A flat motor, 24.4 across and 22 g, hangs under this piece and drives an open gear train above it. The gears mesh only as well as this piece places them.

Origin on the motor's axis, x forward, y left. The motor has a 6.2 boss and two M2 face threads at radius 8, at 160 and 340 degrees. A 2 mm gear pin stands at (4.2, 9.62) and a 3 mm one at (20, 0); the gear on the latter runs on the top face. That gear carries a 2 mm screw pointing down, at radius 10.5. It swings 50 degrees either side of the 64.7 degree direction, and must be stopped there with up to 13 N.

Support comes from M2 spacers at (-11.5, ±10.3) and a step on the 3 mm pin. Hexagon posts 4.7 across flats pass at (-10, ±17). A gearbox ends at x = -14.7, and a shaft stands at x = 46. Keep the gears visible; 3,000 a year.

What matters is the distance between three centres, so one flat piece holds them all: clear acrylic, 2 thick, laser-cut. The three holes are then reamed in one jig, to 6.3 for the boss, 2.03 and 3.03 for the pins. Screw holes are 2.2, loose enough to leave the placing to the boss.

The same plate stops the steering. A slot 2.5 wide follows the screw's circle, and its centre line is 98.3 degrees long. The 2 mm screw has 0.25 to spare at each end, so the gear can turn 101 degrees in all, just over the 100 asked for. At 13 N the slot's end sees 13 / (2 x 2) = 3.3 MPa, so it needs no metal insert.

The outline is 48 long and 28 wide, from x = -14 to 34. Notches of radius 3.7 clear the hexagon posts, and the front corners are rounded to 13.

CAD program (CadQuery, mm):

```python
"""Motor strap. The steering motor hangs from it by its face screws. It sets the centres of motor, clutch and idler, and limits the idler's turn.

The motor's axis is at x = 53, y = 0 here, so every x is 53 more than in the brief; the underside lies on z = 0."""

import math
import cadquery as cq

PLAY = 0.1
SHAFT_D = 2
THIN_T = 2
M2_CLEAR = 2.2
LOCATING = 0.03
MID_POST = (43, 17)
MODULE = 0.5
PINION_TEETH = 10
IDLER_TEETH = 64
STEER_TEETH = 40
RACK_PINION_TEETH = 14
CLUTCH_TEETH = 32
LOCK = 33
ARM_L = 9
RACK_TRAVEL = ARM_L * math.sin(math.radians(LOCK))
RACK_PINION_R = MODULE * RACK_PINION_TEETH / 2
STEER_TURN = math.degrees(RACK_TRAVEL / RACK_PINION_R)
IDLER_TURN = STEER_TURN * STEER_TEETH / IDLER_TEETH
STEER_X = 99
IDLER_X = STEER_X - MODULE * (STEER_TEETH + IDLER_TEETH) / 2
CAN_X = 53
CAN_BOSS_D = 6.2
CAN_SCREW_R = 8
CAN_SCREW_ANGLE = 160
STRAP_R = 14
STRAP_BACK_X = 39
STRAP_SCREW = (41.5, 10.3)
STOP_R, STOP_MIDDLE = 10.5, 11.5 * 360 / IDLER_TEETH  # where the stop screw stands with the wheels straight
STOP_ANGLE = STOP_MIDDLE - IDLER_TURN
STOP_SLOT_W = 2.5
IDLER_PIN_D = 3


def both_sides(x, y):
    return [(x, -y), (x, y)]


def polar(r, degrees):
    return r * math.cos(math.radians(degrees)), r * math.sin(math.radians(degrees))


def about(centre, r, degrees):
    return centre[0] + polar(r, degrees)[0], centre[1] + polar(r, degrees)[1]


def centres(teeth, other_teeth):
    """The distance between two gears in mesh."""
    return MODULE * (teeth + other_teeth) / 2


CAN_AT = (CAN_X, 0)
IDLER_AT = (IDLER_X, 0)
CAN_TO_CLUTCH, IDLER_TO_CLUTCH = centres(PINION_TEETH, CLUTCH_TEETH), centres(PINION_TEETH, IDLER_TEETH)
CLUTCH_ANGLE = math.degrees(math.acos((CAN_TO_CLUTCH**2 + (IDLER_X - CAN_X) ** 2 - IDLER_TO_CLUTCH**2) / (2 * CAN_TO_CLUTCH * (IDLER_X - CAN_X))))
CLUTCH_AT = about(CAN_AT, CAN_TO_CLUTCH, CLUTCH_ANGLE)
CAN_HOLES = [polar(CAN_SCREW_R, CAN_SCREW_ANGLE + half_turn) for half_turn in (0, 180)]
CAN_SCREWS, STRAP_SCREWS = [(CAN_X + x, y) for x, y in CAN_HOLES], both_sides(*STRAP_SCREW)

strap = (
    cq.Workplane("XY")
    .box(IDLER_X + STRAP_R - STRAP_BACK_X, 2 * STRAP_R, THIN_T, centered=(False, True, False))
    .translate((STRAP_BACK_X, 0, 0))
    .edges("|Z and >X")
    .fillet(STRAP_R - 1)
    .edges("|Z and <X")
    .chamfer(1)
)
strap = strap.pushPoints(both_sides(*MID_POST)).circle(3.7).cutThruAll()  # clear of the standoffs

# the next three holes are reamed
strap = strap.pushPoints([CAN_AT]).circle((CAN_BOSS_D + PLAY) / 2).cutThruAll()
strap = strap.pushPoints([CLUTCH_AT]).circle((SHAFT_D + LOCATING) / 2).cutThruAll()
strap = strap.pushPoints([IDLER_AT]).circle((IDLER_PIN_D + LOCATING) / 2).cutThruAll()
strap = strap.pushPoints(STRAP_SCREWS + CAN_SCREWS).circle(M2_CLEAR / 2).cutThruAll()

# the stop screw's way
start, end = STOP_ANGLE + 1, STOP_ANGLE + 2 * IDLER_TURN - 1
middle = (start + end) / 2
inner_r, outer_r = STOP_R - STOP_SLOT_W / 2, STOP_R + STOP_SLOT_W / 2
swing = (
    cq.Workplane("XY")
    .moveTo(*about(IDLER_AT, outer_r, start))
    .threePointArc(about(IDLER_AT, outer_r, middle), about(IDLER_AT, outer_r, end))
    .threePointArc(about(about(IDLER_AT, STOP_R, end), STOP_SLOT_W / 2, end + 90), about(IDLER_AT, inner_r, end))
    .threePointArc(about(IDLER_AT, inner_r, middle), about(IDLER_AT, inner_r, start))
    .threePointArc(about(about(IDLER_AT, STOP_R, start), STOP_SLOT_W / 2, start - 90), about(IDLER_AT, outer_r, start))
    .close()
    .extrude(THIN_T)
)

result = strap.cut(swing)
```
